- An air brake has two ring pistons in tandem. This fixed ring divides their chambers, so that air can push on both.
- Datum: the step in the cylinder on which the ring rests. The bore is 152 mm in front of the step and 148 mm behind it; the step's edge has a 0.7 mm chamfer.
- The rear piston's stem, 79.9 mm in diameter, slides through the middle by 0.9 mm at each clamping.
- The front piston's rear face rests 7 mm in front of the datum. The rear piston's face is 2 mm behind it at rest and 1.1 mm when clamped.
- Air at up to 7 bar acts on the front side only; the back is vented. Both edges must be airtight, with O-rings of 2 mm cord.
- It must come out again for new seals, from the front.
- Yearly need: 300.

Air only ever pushes this ring onto its step, with 0.7 MPa x 13,100 mm² = 9.2 kN. It therefore needs no screws or retaining ring: it slips into the bore with 0.1 mm of play.

It is turned from C45. The thickness is 6.5 mm, which leaves 0.5 mm to the front piston. A 2.7 mm O-ring groove then keeps 1.9 mm of metal on each side.

The load sits about 15 mm inside the step, so it dishes the ring: 9,200 x 15 / 2π = 22 N m on each cross-section, or about 120 MPa at the bore. The bore moves back by about 0.26 mm, well inside the 1.1 mm left to the rear piston. At 4 mm thick it would move about four times as far and could touch.

The outer groove is 1.55 mm deep, for 20 percent squeeze on a seal at rest. The inner one is 1.7 mm deep, for 12 percent and less drag on the sliding stem. Two blind M3 threads in the front face take a puller.

The model, in FreeCAD:

```python
"""Tilt partition. It slips in, and the air in front of it holds it on its step."""

import FreeCAD as App
import Part
from FreeCAD import Vector

PITCH = {3: 0.5}
SLIDE = 0.1
GROOVE_W = 2.7
GROOVE_H = 1.55
SLIDING_H = 1.7
PISTON_T = 6.5
PISTON = 152
HUB = 70


def tap_drill(d, depth):
    """Diameter and depth of the hole under a thread."""
    return round((d - PITCH[d]) * 20) / 20, depth + 2 * PITCH[d]


def tapped(x, z, d, depth):
    core, core_depth = tap_drill(d, depth)
    thread = Part.makeCylinder(d / 2, depth, Vector(x, 0, z - depth))
    drill = Part.makeCylinder(core / 2, core_depth, Vector(x, 0, z - core_depth))
    return thread.fuse(drill)


def turned(*points):
    """Revolves the outline (r, z) about z; a third number chamfers that corner."""
    corners = [Vector(p[0], 0, p[1]) for p in points]
    outline = []
    for i, p in enumerate(points):
        corner = corners[i]
        if len(p) == 3:
            for neighbour in (corners[i - 1], corners[(i + 1) % len(corners)]):
                outline.append(corner + (neighbour - corner).normalize() * p[2])
        else:
            outline.append(corner)
    face = Part.Face(Part.makePolygon(outline + outline[:1]))
    return face.revolve(Vector(0, 0, 0), Vector(0, 0, 1), 360)


def groove(r, z, deep=GROOVE_H, inward=True):
    """An O-ring groove about z: rising on an outside face, falling in a bore."""
    s = 1 if inward else -1
    return (r, z - s * GROOVE_W / 2), (r - s * deep, z - s * GROOVE_W / 2), (r - s * deep, z + s * GROOVE_W / 2), (r, z + s * GROOVE_W / 2)


rim, bore = (PISTON - SLIDE) / 2, HUB / 2 + 5
partition = turned((bore, 0), (rim, 0, 0.5), *groove(rim, PISTON_T / 2), (rim, PISTON_T), (bore, PISTON_T), *groove(bore, PISTON_T / 2, SLIDING_H, inward=False))

partition_holes = [tapped(x, PISTON_T, 3, 3) for x in ((PISTON - 20) / 2, -(PISTON - 20) / 2)]  # for a puller
partition = partition.cut(partition_holes)

result = partition
Part.show(result)
```
